This is the wheel that turns a rubber track round at the rear of a small robot. The track is 160 mm wide. Along the middle of its inside runs a row of lugs, 50 mm wide and 20 mm high, and they must pass freely and keep the track in line. The inside of the upper run lies 70 mm above the wheel's axis.

The wheel turns on a fixed 20 mm axle with two 6004 bearings (42 mm outside, 12 mm wide), their outer faces 36 mm either side of the track's middle. Tensioner parts on the hull reach to within 54 mm of that middle on the inboard side, and a 40 mm boss on the axle to within 50. Outboard, stay inside the track's edge. The worst track load is 2,600 N. Grit, water and disinfectant are constant. We need 80 a year.

The lugs need a groove and the band needs support on both sides of it, so this is a twin wheel in one piece. For 80 a year I turn it from a sawn 6061-T6 billet in two set-ups; every surface is round.

The treads are 140 mm in diameter. Between them the groove is 56 mm wide, 3 mm clear of the lugs on each side, and its 52 mm hub leaves 24 mm under their tips.

The treads differ in width. The inboard one must end at 52 mm to miss the tensioner, while the outboard one runs to 76 mm and carries more of the band. Both sides are dished to a 5 mm rim and an 8 mm web, which removes metal where little load passes and leaves room for the axle's boss.

The outer rings turn with the wheel, so they are pressed into seats 41.98 mm in diameter. A 34 mm bore between them leaves a shoulder behind each.

CAD program (CadQuery, mm):

```python
"""Idler."""

import cadquery as cq

lead = 0.5  # lead-in chamfer
idler_d = 140
wheel_in, wheel_out, wheel_gap, wheel_rim = -52, 76, 28, 5  # faces and groove, from the track's middle
hub_half, hub_d, hub_bore = 36, 52, 34
wheel_bearing = (20, 42, 12, 27)  # 6004: bore, outside, width, inner ring


def half_section(*points):
    """A profile to revolve about Z, from (diameter, z) or (diameter, z, chamfer)."""
    corners = [cq.Vector(p[0] / 2, p[1]) for p in points]
    outline = []
    for i, p in enumerate(points):
        if len(p) == 3:
            for neighbour in (corners[i - 1], corners[(i + 1) % len(corners)]):
                outline.append(corners[i] + (neighbour - corners[i]).normalized() * p[2])
        else:
            outline.append(corners[i])
    return cq.Workplane("XZ").polyline(outline).close()


d = idler_d

_, outside, width, _ = wheel_bearing
dish, floor, seat = d - 2 * wheel_rim, hub_half - width, outside - 0.02  # N7

result = half_section(
    (d, wheel_in, 1), (d, -wheel_gap, 1), (hub_d, -wheel_gap), (hub_d, wheel_gap), (d, wheel_gap, 1), (d, wheel_out, 1),
    (dish, wheel_out, lead), (dish, hub_half, 2), (seat, hub_half, lead), (seat, floor), (hub_bore, floor),
    (hub_bore, -floor), (seat, -floor), (seat, -hub_half, lead), (dish, -hub_half, 2), (dish, wheel_in, lead),
).revolve(360, (0, 0, 0), (0, 1, 0))
```
